Something must keep a motor's front ball bearing from moving back out of its seat. The datum is the bearing's rear face, on the shaft's axis.

The outer ring is 62 mm across, and its flat face runs in to 54 mm; inside that are the seal and the turning inner ring. The hub around it ends 0.15 in front of the datum and has three M4 threads on a 72 circle, 120 degrees apart. A shaft collar 39 mm across turns just behind.

Live windings limit the room. Their surface slopes from 6.1 mm behind the datum at radius 40.5 to 2.8 at radius 52.7, and earthed metal must stay 2.4 away. The bearing may push back with 98 N. It is dry inside, and we build 30,000 motors a year.

A flat ring does the job, so one stroke of a compound die cuts it from 2 mm mild steel, S235. It is tumbled and zinc plated.

The bore is 55 mm. It laps the outer ring's face by 3.5 mm all round, less the ring's edge, and stays off the seal and the inner ring. 

The outside is 88 mm. The windings come closer as the radius grows. At radius 44 they are still 3.0 mm from the plate's back; a plate of about 93 mm would be at the 2.4 limit.

Three 4.5 mm holes take M4 screws. The bearing stands 0.15 proud of the hub, so the plate bears on the ring first and the screws clamp it. Against 98 N that is about 33 N a screw, which is little for M4.

The screws must have button heads, ISO 7380, for the heads are earthed metal too. At 2.2 mm high they stay about 2.7 mm from the windings; a cap head, 4 mm high, would come within about 1 mm.

The part in CadQuery (millimetres):

```python
"""Bearing retainer. Its back is at z = 0; its front, at z = 2, lies on the bearing's rear face."""

from math import cos, radians, sin
import cadquery as cq

clearance = {2: 2.4, 2.5: 2.9, 3: 3.4, 4: 4.5, 6: 6.6}
retainer_angle = 60
retainer_pcd, retainer_thread = 72, 4  # the screws' heads stand inside the end turns, with the spacing of UL 1004-1
retainer_t = 2
retainer_d = 88
retainer_bore = 55


def polar(r, angle):
    return r * cos(radians(angle)), r * sin(radians(angle))


def circle_of(pcd, count, first=0):
    return [polar(pcd / 2, first + k * 360 / count) for k in range(count)]


retainer_holes = circle_of(retainer_pcd, 3, retainer_angle)

retainer = (
    cq.Workplane("XY")
    .circle(retainer_d / 2)
    .circle(retainer_bore / 2)
    .pushPoints(retainer_holes)
    .circle(clearance[retainer_thread] / 2)
    .extrude(retainer_t)
)

result = retainer
```
